Please draw the panel that carries the hand controls of a table-top robot arm. It lies flat on the table beside the arm's base. Datum: its inner front corner, x outward, y to the rear.

The base's lowest sheet, 1 mm thick, butts against it along x = 0 for the full depth, and along y = 0 from x = 0 to 43. A second sheet on top of that one overlaps your panel over x 0 to 43, y 0 to 40, and is glued to it. Behind it the electronics tray, glued to the lowest sheet, laps over the joint and rests on your panel over x 0 to 7, y 51 to 158. On top go a joystick board, 34 x 26, centred at (86, 53), with a holding tape that runs out to x = 113 between y = 32 and 74, and two 16.5 mm potentiometers at (98, 100) and (98, 135). A clip on a loose lead rests with its end at (25, 161). Thumbs press straight down. Dry room, one a year.

The table takes the thumb's push, so this panel only has to keep the controls in place and tie them to the base. I laser-cut it from 1 mm card: the same thickness as the sheet that it butts against, so that the upper sheet and the tray lie flat across the joint.

It is 123 mm wide and 165 mm deep. The width leaves 10 mm beyond the joystick's tape, and the depth takes in the clip at the rear. The inner front corner stays square, because it fits into the step of the base's lower sheet and gives 43 x 40 mm of glued overlap.

The outer front corner is cut off, 22 mm across and 54 mm deep. At y = 32 the slanting edge is still at x = 114, so the tape stays on the card. There are no holes; the controls are held by tape.

CAD program (CadQuery, mm):

```python
"""Control card, drawn in the arm's frame: the origin is on the axis of the arm's base, the brief's datum corner is at (-61, 62), outward is -x, and the underside is z = 0."""

import cadquery as cq

SHEET = 1
CARDS_FRONT = 62
CARDS_REAR = 227
CARD_SPLIT = -61
CONTROL_RIGHT, CONTROL_CUT = -184, (22, 54)


def make_control_card():
    return (
        cq.Workplane("XY")
        .polyline([
            (CARD_SPLIT, CARDS_FRONT),
            (CARD_SPLIT, CARDS_REAR),
            (CONTROL_RIGHT, CARDS_REAR),
            (CONTROL_RIGHT, CARDS_FRONT + CONTROL_CUT[1]),
            (CONTROL_RIGHT + CONTROL_CUT[0], CARDS_FRONT),
        ])
        .close()
        .extrude(SHEET)
    )


result = make_control_card()
```
